The battery of a firefighting robot is changed through a hatch in the belly. The joint between hatch and hull needs a seal.

- Opening: 398 × 310 mm, corners 6 mm. The seal lies in a recess of 450 × 362 round it.
- From the opening's centre, ten M6 screws pass at (0, ±167), (±211, ±167) and (±211, ±56), and four M8 at (±105.5, ±167).
- A loose steel ring, 2 mm thick, sits on every screw and sets the gap: 12 mm outside on M6, 14 mm on M8. The rings must not fall out while the hatch is offered up from below.
- Jets of water to IP65, mud, and heat from burning debris.
- The hatch is opened repeatedly.
- 40 seals a year.

Steel rings fix the gap at 2 mm, so the seal only has to be thicker than that and soft. Foam 3 mm thick is squeezed by a third, which takes up waviness in the sheet without bending the hatch between screws. Silicone foam is chosen for the heat.

It is one closed frame with no joints that could leak, laser-cut from sheet. At 40 a year a cutting die isn't needed.

The frame is 24 mm wide and measures 446 × 358 outside, so it drops into the recess with 2 mm to spare all round. The screws run along its middle, which leaves at least 5 mm of foam on both sides of the holes, except at the rounded outer corners, where 3.7 mm remains.

The holes are 11.6 and 13.6 mm, 0.4 mm smaller than the rings. The foam therefore grips the rings and carries them while the hatch is lifted into place.

The model, in build123d:

```python
"""Hatch gasket."""

from functools import cache
from math import radians, sin, tan
from build123d import *

UP = (0, 0, 1)
FORE = (1, 0, 0)
LEFT = (0, 1, 0)
SIDES = (1, -1)  # left, right
CUT = Mode.SUBTRACT
GASKET_FREE = 3
STOP_D = {5: 10, 6: 12, 8: 14}
STOP_HOLE = {size: d - 0.4 for size, d in STOP_D.items()}  # the foam holds the rings while it is laid
HATCH_OPENING = (199, 155)
HATCH_LAND = 24
HATCH_EDGE = [half + HATCH_LAND / 2 for half in HATCH_OPENING]
HATCH_SCREWS = [(k * HATCH_EDGE[0], s * HATCH_EDGE[1]) for k in (-1, 0, 1) for s in SIDES] + [(u * HATCH_EDGE[0], s * 56) for u in SIDES for s in SIDES]
JACK_BOLTS = [(u * HATCH_EDGE[0] / 2, s * HATCH_EDGE[1]) for u in SIDES for s in SIDES]  # hatch and battery are wound down and up on four long bolts


def at(x, y, z, way=UP, across=None):
    """A place whose z points along way."""
    return Location(Plane((x, y, z), across or (FORE if abs(way[0]) < 0.9 else LEFT), way))


def face_of(edges, plane=Plane.XY):
    face = Face(Wire(edges))
    return plane * (face if face.normal_at().Z > 0 else -face)


def outline(corners, plane=Plane.XY):
    """A sketch through (u, v) or (u, v, corner radius)."""
    ends = []
    for before, (u, v, *r), after in zip([corners[-1], *corners], corners, [*corners[1:], corners[0]]):
        p = Vector(u, v)
        a, b = (Vector(*before[:2]) - p).normalized(), (Vector(*after[:2]) - p).normalized()
        half = radians(a.get_angle(b)) / 2
        ends.append((p + a * (r[0] / tan(half)), p + (a + b).normalized() * (r[0] / sin(half) - r[0]), p + b * (r[0] / tan(half))) if r else (p,))
    edges = []
    for this, following in zip(ends, [*ends[1:], ends[0]]):
        edges += [Edge.make_three_point_arc(*this)] if len(this) == 3 else []
        edges += [Edge.make_line(this[-1], following[0])] if (this[-1] - following[0]).length > 1e-6 else []
    return face_of(edges, plane)


def drilled(d, depth, *places):
    """Holes that go down from each place."""
    with Locations(*places):
        Cylinder(d / 2, depth, align=(Align.CENTER, Align.CENTER, Align.MAX), mode=CUT)


def on_face(points, z, way=UP):
    return [at(x, y, z, way) for x, y in points]


def hatch_outline(grow, t, place=Pos(), mode=Mode.ADD, opening=HATCH_OPENING):
    """The belly's opening, grown all round."""
    u, v = (half + grow for half in opening)
    extrude(outline([(a * u, b * v, 6 + grow / 2) for a, b in ((-1, -1), (1, -1), (1, 1), (-1, 1))], Plane(place)), t, mode=mode)


@cache
def make_hatch_gasket():
    with BuildPart() as part:
        hatch_outline(HATCH_LAND, GASKET_FREE)
        hatch_outline(0, GASKET_FREE, mode=CUT)
        drilled(STOP_HOLE[6], GASKET_FREE, *on_face(HATCH_SCREWS, GASKET_FREE))
        drilled(STOP_HOLE[8], GASKET_FREE, *on_face(JACK_BOLTS, GASKET_FREE))
    return part.part


result = make_hatch_gasket()
```
